Two upright guides carry the height-adjustable head of a bag sealer. Design one; heights count from its foot.

- A lift screw stands inside it. Nylon slides, 97.2 mm front to back, run inside with 0.4 mm play at front and rear.
- A carriage plate, 64 mm wide, joins the slides to the head through the side that faces the other column.
- Each slide presses the front or rear wall with 600 N.
- Bearing blocks for the screw take M8 bolts through the outer side, 30 mm either side of the middle, at heights of 11 and 1,063 mm.
- The conveyor's brackets use the same two rows, with bolts 50 mm apart in height and their nuts inside. The head stays above the conveyor, and so the slides stay above these nuts. The conveyor must be resettable in 50 mm steps between 76 and 526 mm.
- A chain links the screws at 1,088 mm.
- Its foot is welded to an 8 mm stainless plate, 76 x 154 mm, which is bolted to the base.
- Forward bending at the foot: up to 450 N m.
- Wiped daily, never hosed. 1,200 a year.

One folded section can be guide, frame and screw cover together. It is a lipped channel of 52 x 104 mm in 3 mm stainless 304, laser-cut and folded, with its open side toward the other column.

- The inside measures 98 mm front to back, which gives the slides their 0.4 mm at each wall.
- The 16 mm lips leave a slot of 72 mm, so the 64 mm carriage plate passes with 4 mm on each side. They also stiffen the free edges of the walls that the slides press on.
- Through a pair of bolt holes the section modulus is still about 20,200 mm³, so 450 N m gives 450,000 / 20,200 = 22 N/mm².
- The outer side has two rows of 9 mm holes, 60 mm apart. Ten pairs at 50 mm pitch set the conveyor's height, and one more pair at each end holds a bearing block.

It is 1,078 mm long and so ends 10 mm below the chain's middle.

The part in FreeCAD (millimetres):

```python
"""Column. A lipped channel, open toward -x.

Its foot is z = 0. The constants give heights from the floor, which lies FOOT_TOP (158) below the foot.
"""

import FreeCAD as App
import Part
from FreeCAD import Vector

SIDES = (-1, 1)
CLEAR = {3: 3.4, 4: 4.5, 5: 5.5, 6: 6.6, 8: 9}  # ISO 273 clearance holes
BASE_Z = 100
BASE_H = 50
BASE_TOP = BASE_Z + BASE_H
COLUMN_W = 52
COLUMN_D = 104
COLUMN_LIP = 16
COLUMN_TOP = 1236
COLUMN_T, COLUMN_R = 3, 4
COLUMN_ROWS, ROW_START, ROW_PITCH, ROW_COUNT = 60, 234, 50, 10  # holes that set the conveyor's height
FOOT_T = 8
FOOT_TOP, BOTTOM_BOLT_Z = BASE_TOP + FOOT_T, 169
BEAM_BOLT_Z = 1221


def rounded_bar(width, depth, height, r):
    """An upright bar, centred on the z axis, with its four long edges rounded."""
    bar = Part.makeBox(width, depth, height, Vector(-width / 2, -depth / 2, 0))
    upright = [e for e in bar.Edges if abs(e.Vertexes[0].Z - e.Vertexes[1].Z) > height / 2]
    return bar.makeFillet(r, upright)


w, d = COLUMN_W / 2, COLUMN_D / 2
height = COLUMN_TOP - FOOT_TOP
heights = [ROW_START + k * ROW_PITCH for k in range(ROW_COUNT)] + [BOTTOM_BOLT_Z, BEAM_BOLT_Z]

column = rounded_bar(COLUMN_W, COLUMN_D, height, COLUMN_R + COLUMN_T)
column = column.cut(rounded_bar(COLUMN_W - 2 * COLUMN_T, COLUMN_D - 2 * COLUMN_T, height, COLUMN_R))

# the opening between the lips
gap = COLUMN_D - 2 * COLUMN_LIP
column = column.cut(Part.makeBox(w + 1, gap, height + 2, Vector(-w - 1, -gap / 2, -1)))

holes = [
    Part.makeCylinder(CLEAR[8] / 2, 3 * COLUMN_T,
                      Vector(w - 2 * COLUMN_T, s * COLUMN_ROWS / 2, z - FOOT_TOP), Vector(1, 0, 0))
    for s in SIDES for z in heights
]
column = column.cut(holes)

result = column
Part.show(result)
```
